Head piece for the compass mast of a small aircraft. The mast is a 4 mm aluminium rod whose end stands 3 mm below the highest point allowed.

The compass is a potted block, 6 mm wide, 8 long and 2 high. It belongs behind the rod, with its middle 9 mm from the rod's axis, its long side fore and aft, and its cable leaving downward along the back of the rod. It must not turn in its place, since any twist is an error of heading. It should be covered from above and stand in the shelter of the mast from the front.

No iron here. People will lift the aircraft by this piece, whatever we tell them: 28 N. Outdoor use; 400 a year.

A disc on a cup gives the compass a roof and the rod a seat. I turn both from one piece of 6061-T6, which is not magnetic, and then mill the pocket.

The compass's far corners lie 13.3 mm from the axis, so the disc is 29 mm across and covers them by about a millimetre. It is 1.6 mm thick. A pocket in its underside, 6.3 x 8.3 mm and 0.6 deep, sets the block fore and aft and leaves 1 mm of roof. Its 0.3 mm of play would still let the block turn by about 3° either way, and it is open below. So the block is pressed against one long wall of the pocket and bonded there with epoxy.

The cup is 6 mm across and ends 11 mm below the top. The rod is bonded 8 mm deep in its 4.1 mm bore: 28 N on 100 mm2 is 0.3 MPa. Rod and bore are round, so this bond is made in a jig that holds the pocket straight aft. Where cup meets disc, a cone widens to 9 mm and stiffens the corner; the pocket begins 0.35 mm behind it. The cup stands in front of the compass.

The model, in CadQuery:

```python
"""Mast pad."""

import cadquery as cq

SOCKET_D = 4.1
MAST_PAD_D, MAST_PAD_H, MAST_CUP_D, MAST_CUP_H, MAST_CUP_DEPTH = 29, 1.6, 6, 11, 8
COMPASS, COMPASS_Y, COMPASS_CORNER = (6, 8, 2), 9, 1.2  # under the pad, behind its cup
COMPASS_SUNK = 0.6
COMPASS_PLAY = 0.3

MAST_PAD_OUTSIDE = [(MAST_CUP_D / 2, -MAST_CUP_H), (MAST_CUP_D / 2, -MAST_PAD_H - 1.5), (MAST_CUP_D / 2 + 1.5, -MAST_PAD_H), (MAST_PAD_D / 2, -MAST_PAD_H), (MAST_PAD_D / 2, 0)]


def compass_pocket():
    return (
        cq.Workplane("XY", origin=(0, COMPASS_Y, -MAST_PAD_H))
        .rect(COMPASS[0] + COMPASS_PLAY, COMPASS[1] + COMPASS_PLAY)
        .extrude(COMPASS_SUNK)
        .edges("|Z")
        .fillet(COMPASS_CORNER)
    )


result = (
    cq.Workplane("XZ")
    .polyline([(0, -MAST_CUP_H), *MAST_PAD_OUTSIDE, (0, 0)])
    .close()
    .revolve(360, (0, 0), (0, 1))
    .faces("<Z")
    .workplane(origin=(0, 0, -MAST_CUP_H))
    .hole(SOCKET_D, MAST_CUP_DEPTH)
    .cut(compass_pocket())
)
```
